Inside a robot's turning head, a cable harness rises along the swivel axis and must be held there, within 15 mm of the axis. The only fixing is a vertical pad whose face lies 41 mm to one side of the axis and looks away from it. The wall behind the pad ends about 80 mm short of the axis, and leaves the way to it open. The pad has two M8 threads at the clamp's height, 120 and 160 mm along the pad from the axis.

The bought clamp has a base 70 × 30 mm, two M6 screws 52 mm apart and its bore's centre 29 mm above the base. A motor blocks the straight way in, so its screws must be driven from 60° off the pad's normal. Allow for a 200 N pull on the harness. 300 a year.

One strip can bridge from the pad to the axis and turn the clamp toward the open side, so I fold it once by 60°. It is laser-cut from 7.94 mm S235. That thickness gives the clamp's M6 screws about eight turns of thread in the strip itself, with no nuts to hold in a place that hands hardly reach.

The strip is 40 mm wide, 5 mm more than the clamp's base on each side. The first leg is 108 mm long and has two 9 mm holes for the M8 screws. The second is 88 mm long and brings the harness to about 10 mm from the axis.

A 200 N pull square to the first leg acts 119 mm from the nearer screw. At that hole 31 mm of width is left, and the stress is about 73 MPa, well inside what S235 bears.

CAD program (build123d, mm):

```python
"""Clamp bar. Its first leg lies on the pad at z = 0, and z points out of the pad. x runs toward the swivel axis, from 175 mm away; y is vertical."""

import math
from collections import namedtuple
from build123d import *

STOCK = 3  # on cast faces that are machined
LEAD_IN = 0.5
PITCH = {3: 0.5, 4: 0.7, 5: 0.8, 6: 1, 8: 1.25, 10: 1.5, 12: 1.75, 16: 2, 20: 2.5, 24: 3}
TAP_DRILL = {3: 2.5, 4: 3.3, 5: 4.2, 6: 5, 8: 6.8, 10: 8.5, 12: 10.2, 16: 14, 20: 17.5, 24: 21}
CLEAR = {3: 3.4, 4: 4.5, 5: 5.5, 6: 6.6, 8: 9, 10: 11, 12: 13.5, 16: 17.5, 20: 22}
KEY_L = 20
CLAMP_BAR_SCREWS = (15, 55)
Clamp = namedtuple("Clamp", "bore rise span m screw bolt")
TRUNK_CLAMP = Clamp(33.7, 29, 52, 6, 65, 70)


def ring(count, pcd, phase=0.5, about=(0, 0)):
    """Points on a bolt circle; phase is in pitches."""
    turns = [2 * math.pi * (k + phase) / count for k in range(count)]
    return [(about[0] + pcd / 2 * math.cos(t), about[1] + pcd / 2 * math.sin(t)) for t in turns]


def chain(arcs):
    """The face inside a row of corners (point,) and arcs (start, middle, end) that lines join."""
    edges = []
    for arc, following in zip(arcs, arcs[1:] + arcs[:1]):
        if len(arc) == 3:
            edges.append(Edge.make_three_point_arc(*arc))
        if (following[0] - arc[-1]).length > 1e-6:
            edges.append(Edge.make_line(arc[-1], following[0]))
    face = Face(Wire(edges))
    return face if face.normal_at().Z > 0 else -face


def outline(points):
    """A polygon of (x, y) or (x, y, corner radius)."""
    arcs = []
    for k, point in enumerate(points):
        p = Vector(*point[:2])
        if len(point) == 2 or not point[2]:
            arcs.append((p,))
            continue
        a, b = ((Vector(*points[i % len(points)][:2]) - p).normalized() for i in (k - 1, k + 1))
        half, r = math.acos(a.dot(b)) / 2, point[2]
        arcs.append((p + a * (r / math.tan(half)), p + (a + b).normalized() * (r / math.sin(half) - r), p + b * (r / math.tan(half))))
    return chain(arcs)


def oblong(x0, x1, y0, y1, r=0):
    return outline([(x0, y0, r), (x1, y0, r), (x1, y1, r), (x0, y1, r)])


def slab(face, plane, height, draft=0, edge=0):
    """An outline extruded from a plane, with draft and a rounded far edge."""
    with BuildPart() as part:
        extrude(face, abs(height), dir=(0, 0, math.copysign(1, height))) if not draft else extrude(face if height > 0 else -face, abs(height), taper=draft)
        if edge:
            fillet(part.faces().sort_by(Axis.Z)[-1 if height > 0 else 0].edges(), edge)
    return part.part.moved(plane.location)


def spun(points, plane=Plane.XY):
    """An outline of (radius, height, corner radius), revolved about the plane's normal."""
    with BuildPart() as part:
        revolve(Plane.XZ * outline(points), Axis.Z)
    return part.part.moved(plane.location)


def rod(d, z0, z1, at=(0, 0)):
    return Solid.make_cylinder(d / 2, z1 - z0, Plane((*at, z0)))


def block(x0, x1, y0, y1, z0, z1):
    return Solid.make_box(x1 - x0, y1 - y0, z1 - z0, Plane((x0, y0, z0)))


Seat = namedtuple("Seat", "name plane features")
Land = namedtuple("Land", "d inner at high", defaults=(0, (0, 0), STOCK + 1))  # a round face
Flat = namedtuple("Flat", "w h at high", defaults=((0, 0), STOCK + 1))  # an oblong face, with the cutter's corners
Bore = namedtuple("Bore", "d depth cored at top floor", defaults=(0, (0, 0), 0, 0))  # H7, with a lead-in; cored, floor: the cast hole in its wall and floor
Rim = namedtuple("Rim", "inner depth at", defaults=((0, 0),))  # the back of a flange, outside a square
Mouth = namedtuple("Mouth", "d at", defaults=((0, 0),))  # the lead-in of a bore that is cut from its other end
Drill = namedtuple("Drill", "d depth points top", defaults=(0,))
Ream = namedtuple("Ream", "d depth points top spare", defaults=(0, 2))  # spare: how much deeper it is drilled
Tap = namedtuple("Tap", "m depth points top fine", defaults=(0, 0))  # fine: its pitch, if not coarse
Sink = namedtuple("Sink", "d depth points top", defaults=(0,))  # a counterbore or spot face
Recess = namedtuple("Recess", "d width top at", defaults=((0, 0),))  # a circlip's groove in a bore
Rebate = namedtuple("Rebate", "w h r depth at")  # cut from a corner of the piece, toward -x and +y of its root
Slot = namedtuple("Slot", "width depth at top turn", defaults=(0, 0))  # for a dowel that only clocks; along the seat's x, unless it is turned
Keyseat = namedtuple("Keyseat", "width depth at")  # along the seat's x
FLAT_CORNER = 25
SLOT_FLOAT = 1.5


def drilled(d, depth, top):
    """A hole with a drill's point."""
    return spun([(0, top + 1), (d / 2, top + 1), (d / 2, top - depth), (0, top - depth - 0.3 * d)])


def pilot_depth(tap):
    return tap.depth + 2.5 * (tap.fine or PITCH[tap.m])


def tap_drill(tap):
    return tap.m - tap.fine if tap.fine else TAP_DRILL[tap.m]


def removed(feature):
    """The room that a feature takes, on its seat."""
    match feature:
        case Land(d, _, at, high):
            return [rod(d, 0, high, at)]
        case Flat(w, h, (x, y), high):
            return [slab(oblong(x - w / 2, x + w / 2, y - h / 2, y + h / 2, FLAT_CORNER), Plane.XY, high)]
        case Rebate(w, h, r, depth, (x, y)):
            return [slab(outline([(x - w - 1, y), (x, y, r), (x, y + h + 1), (x - w - 1, y + h + 1)]), Plane.XY.offset(-depth), depth + 1)]
        case Slot(width, depth, at, top, turn):
            r = width / 2
            return [Pos(*at) * Rot(0, 0, turn) * slab(oblong(-r - SLOT_FLOAT, r + SLOT_FLOAT, -r, r, r), Plane.XY.offset(top - depth), depth + 1)]
        case Rim(inner, depth):
            return [block(-inner, inner, -inner, inner, -depth - 4, -depth) - block(-inner / 2, inner / 2, -inner / 2, inner / 2, -depth - 5, 0)]
        case Keyseat(width, depth, (x, y)):
            return [slab(oblong(x - KEY_L / 2, x + KEY_L / 2, y - width / 2, y + width / 2, width / 2), Plane.XY.offset(-depth), depth + 1)]
        case Bore(d, depth, _, at, top):
            r = d / 2
            return [Pos(*at) * spun([(0, top + 0.5), (r + LEAD_IN + 0.5, top + 0.5), (r, top - LEAD_IN), (r, top - depth), (0, top - depth)])]
        case Recess(d, width, top, at):
            return [rod(d, top - width, top, at)]
        case Mouth(d, at):
            return [Pos(*at) * spun([(0, 0.5), (d / 2 + LEAD_IN + 0.5, 0.5), (d / 2 - 0.5, -LEAD_IN - 0.5), (0, -LEAD_IN - 0.5)])]
        case Drill(d, depth, _, top):
            tool = drilled(d, depth, top)
        case Sink(d, depth, _, top):
            tool = rod(d, top - depth, top + 8)
        case Ream(d, depth, _, top) | Tap(d, depth, _, top):
            core, deep = (tap_drill(feature), pilot_depth(feature)) if isinstance(feature, Tap) else (ream_drill(d), depth + feature.spare)
            tool = spun([(0, top + 1), (d / 2, top + 1), (d / 2, top - depth), (core / 2, top - depth), (core / 2, top - deep), (0, top - deep - 0.3 * core)])
    return [Pos(*point) * tool for point in feature.points]


def ream_drill(d):
    return d - (0.2 if d <= 13 else 0.5)


Fold = namedtuple("Fold", "t width legs angles holes")


def bend_radius(fold):
    return round(1.3 * fold.t, 1)


def leg_frames(fold):
    """Where the underside of each leg begins."""
    frames = [Location()]
    for length, angle in zip(fold.legs, fold.angles):
        centre = fold.t + bend_radius(fold) if angle > 0 else -bend_radius(fold)
        frames.append(frames[-1] * Pos(length, 0, centre) * Rot(0, -angle, 0) * Pos(0, 0, -centre))
    return frames


def folded(fold):
    frames, half = leg_frames(fold), fold.width / 2
    with BuildPart() as part:
        for frame, length in zip(frames, fold.legs):
            add(frame * block(0, length, -half, half, 0, fold.t))
        for frame, length, angle in zip(frames, fold.legs, fold.angles):
            centre = fold.t + bend_radius(fold) if angle > 0 else -bend_radius(fold)
            edge = Plane.YZ.offset(length) * oblong(-half, half, 0, fold.t)
            add(frame * Solid.revolve(edge, abs(angle), Axis((length, 0, centre), (0, -angle, 0))))
        for leg, x, y, d in fold.holes:
            add(frames[leg] * rod(d, -1, fold.t + 1, (x, y)), mode=Mode.SUBTRACT)
    return part.part


def clamp_screws(clamp, about=(0, 0), angle=0):
    return ring(2, clamp.span, angle / 180, about)


AXIS_CLAMP = 51  # the bar turns this clamp so that its screws look out between the wall and the swivel motor
CLAMP_BAR = Fold(7.94, 40, [108, AXIS_CLAMP + 37], [-60], [(0, x, 0, CLEAR[8]) for x in CLAMP_BAR_SCREWS])
CLAMP_BAR_SEAT = Seat("trunk clamp", Plane(leg_frames(CLAMP_BAR)[1] * Pos(AXIS_CLAMP, 0, CLAMP_BAR.t)), [Tap(6, 10.5, clamp_screws(TRUNK_CLAMP))])
blank = folded(CLAMP_BAR)
seats = [CLAMP_BAR_SEAT]

tools = [solid.moved(seat.plane.location) for seat in seats for feature in seat.features for solid in removed(feature)]
with BuildPart() as part:
    add(blank)
    if tools:
        add(tools, mode=Mode.SUBTRACT)

result = part.part
```
